- Locks a 240 g battery into a drone. One sits on each side; the user squeezes both and lifts the pack.
- Datum: middle of the finger opening in the battery's side, on the latch's inner plane; x along the side, y up, z outward; mm.
- Opening: about 16.8 wide at mid height, top edge at y = 4.6. Just above it, the inner face of the battery's wall, at z = 2.48, stops the latch's swing outward.
- Bearings: two grooves 1.4 wide, centred on x = ±9 and z = 0.6, that carry an axle at y = 13. The latch may swing 4 degrees inward.
- A spring, 4 across, pushes outward at the datum with 4.3 N. It is 4.4 long and stands on a wall at z = -1.5.
- The aircraft has a fixed rib from z = 1.3 to 2.4, whose underside is at y = -8.2. The latch must snap past it as the pack goes down. It reaches the rib through two slots centred on x = 0: one 8.4 wide in the battery's floor, and one 9 wide in the aircraft's.
- Pull: 24 N on each latch in a hard landing.
- 600,000 a year.

It slides on its axle and snaps over a rib at every battery change, so I mould it in acetal, which wears well and slips without grease. Button, lever, axle and hook are one piece.

The lever is 8 x 1.2 mm. Its hook holds under the rib with 0.9 mm of overlap. At 21.4 mm from the axle, 4 degrees moves it 1.5 mm, enough to free it. Below the hook a 30 degree ramp pushes it aside on the way in.

The 24 N acts about 1.15 mm outside the axle, so it tries to open the latch with 28 N mm. The spring gives 4.3 × 13 = 56 N mm, and the latch stays shut. The same offset bends the lever to about 14 MPa, which is low for acetal.

A crossbar carries the pull out to both bearings. The button is 16 x 8.2 mm, with three pockets from behind: the middle one takes the spring, the others keep the walls even.

The part in CadQuery (millimetres):

```python
"""Battery latch. A lever hanging from its axle, with a hollow button and a hook: z points out of the battery's side, y up."""

import cadquery as cq

WALL, DRAFT, PLAY = 1.2, 1, 0.2
WAIST_Z = 26
LATCH_Z = 33
LATCH_AXLE = 13
CATCH_Z = WAIST_Z - WALL  # underside of the rib that each hook holds
HOOK_OUT, HOOK_RAMP = 1, 2.8  # the ramp starts in the middle of the lever, at 30 degrees

UPWARD = (True, False, False)  # boxes centred in x, rising from their origin in y and z

hook = CATCH_Z - LATCH_Z - PLAY
tip = hook - 0.3 - HOOK_RAMP

button = (
    cq.Workplane("XY")
    .placeSketch(cq.Sketch().rect(16, 8.2).vertices().fillet(1.6))
    .extrude(4.1, taper=DRAFT)
)

lever = cq.Workplane("XY", origin=(0, hook, 0)).box(8, LATCH_AXLE - hook, WALL, centered=UPWARD)

# carries the pull out to the bearings
shoulder = cq.Workplane("XY", origin=(0, LATCH_AXLE - 3, 0)).box(16, 3, WALL, centered=UPWARD)
axle = (
    cq.Workplane("YZ")
    .moveTo(LATCH_AXLE, 0)
    .lineTo(LATCH_AXLE + WALL, 0)
    .lineTo(LATCH_AXLE + WALL, WALL)
    .lineTo(LATCH_AXLE, WALL)
    .threePointArc((LATCH_AXLE - WALL / 2, WALL / 2), (LATCH_AXLE, 0))
    .close()
    .extrude(9.8, both=True)
)

catch = (
    cq.Workplane("YZ")
    .polyline([(hook, 0), (hook, WALL + HOOK_OUT), (hook - 0.3, WALL + HOOK_OUT), (tip, WALL / 2), (tip, 0)])
    .close()
    .extrude(4, both=True)
)
rib = cq.Workplane("XY", origin=(0, 5.2, WALL)).box(6, 1, 2.47 - WALL, centered=UPWARD)

part = button.union(lever).union(shoulder).union(axle).union(catch).union(rib)

for x, d in ((-5, 3.6), (0, 4.4), (5, 3.6)):
    part = part.cut(cq.Workplane("XY", origin=(x, 0, 0)).circle(d / 2).extrude(2.9, taper=DRAFT))

result = part
```
